We need the lower half of a centrifugal pump casing, the half that collects the flow. It hangs in a coolant tank and must come off with hand tools for clearing chips.

Datum: the joint face under the casing top, on the shaft axis, x toward the delivery passage. The casing top has three M5 threads on a 111 mm circle at 18°, 138° and 250°. Its delivery opening lies between radii 39 and 55 mm, from y −20 to y +11, and leads straight up.

The impeller is 76 mm across and turns anticlockwise seen from above at 3,450 rpm. Its disc ends 10.5 mm below the joint, its screw head 17.4 mm below. Flow is 120 L/min or more, pressure up to 2.5 bar, with grit and 4 mm chips.

Everything must pass a 126 mm hole and end within 45 mm of the joint. Yearly need: 10,000.

The spiral is open at the joint face, so it draws from the sand without a core. Grey iron bears the grit and casts well in walls of 4.5 mm and up.

The spiral starts at 40.5 mm radius, about 2.5 mm off the impeller, and grows with the rotation to 56.5 mm just before the delivery opening. There a ramp of 18 mm radius turns the flow upward.

The cavity is 19.5 mm deep, which leaves 2.1 mm under the impeller's screw head. The floor is 4.5 mm thick. As a disc of 55 mm radius at 2.5 bar it sees 1.24 × 0.25 × 55² / 4.5² = 46 MPa, low for iron.

Three lugs carry 5.5 mm holes through the full 24 mm height. Their uneven spacing lets the part go on one way only. The outside stays within about 123 mm diameter. Both faces are milled, and the joint needs no gasket, since any seepage stays in the tank.

The model, in CadQuery:

```python
"""Volute. The origin is on the shaft axis, 102 mm above the joint face; z points up."""

from math import cos, radians, sin, tan
import cadquery as cq

DRAFT, STOCK, WALL, BLEND = 1.1, 2, 5, 3
SLOPE = tan(radians(DRAFT))
FLANGE = 149
RISER_R = 60
CASING_R = 61
JOINT_Z = -102
BOTTOM_Z = -126
CASING_PCD = 111
CASING_SCREWS = (18, 138, 250)  # unevenly spaced, so that the volute fits one way only
SPIRAL = [(40.5, 15), (44, 80), (46.5, 140), (48.5, 200), (49.5, 250), (53.5, 295), (56.5, 335)]
SPIRAL_Z = -121.5
TONGUE_Y = 11
MOUTH_R = 39
RAMP_R = 18


def polar(r, degrees):
    return r * cos(radians(degrees)), r * sin(radians(degrees))


CASING_HOLES = [polar(CASING_PCD / 2, a) for a in CASING_SCREWS]
CLEAR = {4: 4.5, 5: 5.5, 6: 6.6}


def rounded(wire, rounds):
    """The flat wire with some corners rounded; rounds: (corner's point, radius)."""
    for (x, y), r in rounds:
        corner = cq.Workplane(obj=wire).vertices(cq.NearestToPointSelector((x, y, 0)))
        wire = wire.fillet2D(r, corner.vals())
    return wire


def casing_outline():
    """The spiral wall, with its three screw lugs on one circle."""
    (first, second, third), half = CASING_SCREWS, 11
    a, b, c, d = (polar(CASING_R, t) for t in (first + half, second - half, second + half, third - half))
    tongue, waist, back = polar(48.5, 41), polar(50.5, 112), polar(54, 180)
    outline = (
        cq.Workplane("XY")
        .moveTo(*a)
        .lineTo(*tongue)
        .threePointArc(polar(49.5, 75), waist)
        .lineTo(*b)
        .threePointArc(polar(CASING_R, second), c)
        .lineTo(*back)
        .threePointArc(polar(55.5, 210), d)
        .threePointArc((CASING_R, 0), a)
        .close()
        .val()
    )
    return rounded(outline, [(tongue, 8), (waist, 8)])


def volute_casting():
    points, outer = [polar(*p) for p in SPIRAL], RISER_R - WALL
    end = ((outer ** 2 - TONGUE_Y ** 2) ** 0.5, TONGUE_Y)

    # sweeps the spiral's end up into the riser
    ramp = (
        cq.Workplane("YZ")
        .center(TONGUE_Y + 0.5 - RAMP_R, SPIRAL_Z - 0.2 + RAMP_R)
        .moveTo(0, -RAMP_R - 1)
        .lineTo(RAMP_R + 1, -RAMP_R - 1)
        .lineTo(RAMP_R + 1, 0)
        .lineTo(RAMP_R, 0)
        .threePointArc(polar(RAMP_R, -45), (0, -RAMP_R))
        .close()
        .extrude(CASING_R - BLEND)
        .cut(cq.Solid.makeCone(MOUTH_R + 1, MOUTH_R + 2, JOINT_Z - BOTTOM_Z, cq.Vector(0, 0, BOTTOM_Z)))
    )

    body = (
        cq.Workplane(obj=casing_outline())
        .toPending()
        .offset2D((JOINT_Z - BOTTOM_Z + STOCK) * SLOPE, "intersection")
        .extrude(JOINT_Z - BOTTOM_Z + 2 * STOCK, taper=DRAFT)
        .translate((0, 0, BOTTOM_Z - STOCK))
    )

    spiral = cq.Workplane("XY", origin=(0, 0, JOINT_Z + STOCK)).moveTo(*points[0])
    for i in (0, 2, 4):
        spiral = spiral.threePointArc(points[i + 1], points[i + 2])
    spiral = spiral.radiusArc(end, -outer).close().val()
    spiral = rounded(spiral, [(end, WALL), (points[0], 1.5)])
    depth = JOINT_Z + STOCK - SPIRAL_Z
    floor = spiral.offset2D(-depth * tan(radians(1.5)), "intersection")[0].translate(cq.Vector(0, 0, -depth))

    return (
        body.cut(cq.Workplane(obj=cq.Solid.makeLoft([spiral, floor])))
        .faces("|Z")
        .faces(">Z[1]")
        .edges()
        .fillet(BLEND)
        .union(ramp)
    )


result = (
    volute_casting()
    .intersect(cq.Workplane("XY", origin=(0, 0, BOTTOM_Z)).circle(FLANGE / 2).extrude(JOINT_Z - BOTTOM_Z))
    .copyWorkplane(cq.Workplane("XY", origin=(0, 0, JOINT_Z)))
    .pushPoints(CASING_HOLES)
    .hole(CLEAR[5])
)
```
